A loose ring has to shield the shoulder of a live aluminium electrode from plasma, and surround the wafer without touching it. It lies on an earthed rim, 244 to 320 across, which is z 0.

The electrode's shoulder is 240 across with its top at z 12. Its chuck, 196 across, rises to z 16, and there the wafer lies, 200 across and 0.725 thick. The electrode runs at 5 to 80 °C.

Three lifting claws stand at 0, 120 and 240°. Each has a post 20 wide and 8 thick at radius 149, topped by a block 20 x 10, and a finger 8 wide reaching in to radius 92. Lowered, the finger's underside is at z 11, in a slot of the electrode that is 10 wide with its floor at z 9; it rises 25 straight up. Block and finger are one piece, held on the post by two M3 screws from above.

The plasma is fluorine or oxygen. The ring is taken out by hand every month for cleaning, after the three fingers are unscrewed. 30 a year.

Alumina insulates and stands both plasmas. The ring is pressed, machined green and fired; then its seat, top, bores and pocket are ground.

It is 325 across, so it covers the rim, and 18 high, so it ends 1.3 above the wafer's top. A step of 240.4 centres it on the shoulder. At 80 °C the aluminium grows by 60 x 23e-6 x 240 = 0.33, which still fits if the ring stays cold. Above the shoulder 0.4 is left, so the ring always rests on the rim.

The bore of 197 clears the chuck by 0.5. The wafer's pocket is 201.4 across, with its floor 0.4 under the wafer. From z 16.5 the wall opens at 35° to lead a stray wafer in.

Slots 10 wide, with floors at z 9, leave the fingers 2 below. The ring runs on under the fingers there, so it lifts out only once they are off their posts. Windows of 24 x 14 pass the posts and their blocks.

The part in CadQuery (millimetres):

```python
"""Edge ring. As fired it has stock on the faces that are ground."""

import math
import cadquery as cq

WAFER_D = 200
WAFER_Z = 585
CHUCK_D = 196
ELECTRODE_D = 240
EDGE_RING_D = 325
RIM_H = 16
PLATEAU = 4
RIM_Z = WAFER_Z - RIM_H
RING_H = RIM_H + 2
WAFER_POCKET, RING_GAP = WAFER_D + 1.4, 0.4  # the ring clears both the electrode's shoulder and the wafer's rim
RING_STEPS = [(CHUCK_D + 1, -1, RING_H + 1), (ELECTRODE_D + RING_GAP, -1, RIM_H - PLATEAU + RING_GAP), (WAFER_POCKET, RIM_H - RING_GAP, RING_H + 1)]  # the last is the wafer pocket 200
POCKET_WALL, POCKET_ANGLE = RIM_H + 0.5, 35  # above its upright wall the pocket opens, to lead the wafer in
POCKET_MOUTH = [(WAFER_POCKET / 2 + (z - POCKET_WALL) * math.tan(math.radians(POCKET_ANGLE)), z) for z in (POCKET_WALL, RING_H + 1)]
CLAW_ANGLES = (0, 120, 240)
CLAW_R = 149
CLAW_W = 20
CLAW_TIP_R = 92
FINGER_W = 8
FINGER_Z = 580
FINGER_ROOM = 2


def disc(d, z0, z1):
    return cq.Workplane("XY", origin=(0, 0, z0)).circle(d / 2).extrude(z1 - z0)


def claw_slots(body, inner, outer, width, r, z0, z1):
    slot = (
        cq.Workplane("XY")
        .box(outer - inner, width, z1 - z0, centered=(True, True, False))
        .edges("|Z")
        .fillet(r)
        .translate(((inner + outer) / 2, 0, z0))
    )
    for a in CLAW_ANGLES:
        body = body.cut(slot.rotate((0, 0, 0), (0, 0, 1), a))
    return body


stock = 0

ring = disc(EDGE_RING_D, -stock, RING_H + stock).edges("%CIRCLE").chamfer(1 + stock)
for d, z0, z1 in RING_STEPS:
    ring = ring.cut(disc(d - 2 * stock, z0 + stock, z1 - stock))

mouth = (
    cq.Workplane("XZ")
    .polyline([(r - stock, z) for r, z in POCKET_MOUTH] + [(0, z) for _, z in POCKET_MOUTH[::-1]])
    .close()
    .revolve(360, (0, 0, 0), (0, 1, 0))
)
ring = ring.cut(mouth)

ring = claw_slots(ring, CLAW_TIP_R - 2, CLAW_R, FINGER_W + 2, 2, FINGER_Z - FINGER_ROOM - RIM_Z, RING_H + stock)
ring = claw_slots(ring, CLAW_R - 7, CLAW_R + 7, CLAW_W + 4, 3, -stock, RING_H + stock)

result = ring
```
